We need the radial bearing for a fan rotor that turns at 1,500 rpm for 30,000 hours, at low cost and with no refilling.

- Shaft: hardened steel, 2.99 mm, rotor weight 0.6 N, any attitude.
- Seat: a bore of 8.00 ±0.045 mm in a tube of glass-filled PBT with a 1.4 mm wall. It ends at a shoulder whose opening is 6.4 mm; a seal closes the front 9.2 mm from that shoulder.
- A retaining ring 5.5 mm across may bear on the rear end face.
- The tube is closed behind the bearing. The shaft is pushed in after everything is oiled, so the air must have a way out, and oil that creeps forward a way back.

Parts are not sorted to fit. Air in the case reaches 50 °C. We will build 200,000 fans a year, with one bearing each.

Oil for life without refilling suggests a porous bearing: sintered bronze, pressed, sized and filled with oil. The load is small, 0.6/(3 x 8.6) = 0.02 MPa, so the 9 mm length serves to keep the shaft straight. It leaves 0.2 mm to the seal.

The bore is 3.00 mm, which gives 0.01 mm of play. A polished pin sizes it to H8 without cutting, so the pores stay open.

The outside is 8.03 mm, a light press of 0.03 mm, because the thin plastic tube can't take a heavy one. Across the tolerances it may come out slightly loose; the shoulder and seal then still hold it in.

Three grooves run along the skin and continue across both end faces. They let the air out as the shaft goes in and lead oil back. All are open in the pressing direction. The chamfers, outside and at the bore, end in 0.15 mm flats. Without them the chamfers would give both punches knife edges, along the die and round the core rod.

CAD program (FreeCAD, mm):

```python
"""Sleeve. A light press all round. Grooves along its skin and across both ends let air out and oil back.
The chamfers end in flats for the punches"""

import FreeCAD as App
import Part
from FreeCAD import Vector

LIGHT_PRESS = 0.03
SHAFT_D = 3
SLEEVE_D, SLEEVE_L, SLEEVE_EDGE, VENTS, VENT_DEPTH = 8, 9, 0.2, 3, 0.3

Z_AXIS = Vector(0, 0, 1)


def turned(*corners):
    """A body of revolution about z, from the (r, z) corners of its half section."""
    points = [Vector(x, 0, z) for x, z in corners]
    section = Part.Face(Part.makePolygon(points + points[:1]))
    return section.revolve(Vector(0, 0, 0), Z_AXIS, 360)


r, bore, c = (SLEEVE_D + LIGHT_PRESS) / 2, SHAFT_D / 2, SLEEVE_EDGE
end = [(bore, c), (bore + 0.15, c), (bore + c + 0.15, 0), (r - c - 0.15, 0), (r - 0.15, c), (r, c)]
sleeve = turned(*end, *[(x, SLEEVE_L - z) for x, z in reversed(end)])

vent = Part.makeCylinder(VENT_DEPTH, SLEEVE_L, Vector(r, 0, 0))
grooves = [
    Part.makeCylinder(c + 0.18, r, Vector(bore / 2, 0, z), Vector(1, 0, 0))
    for z in (-c, SLEEVE_L + c)
]
for k in range(VENTS):
    for tool in [vent, *grooves]:
        sleeve = sleeve.cut(tool.rotated(Vector(0, 0, 0), Z_AXIS, 360 * k / VENTS))

result = sleeve.removeSplitter()
Part.show(result)
```
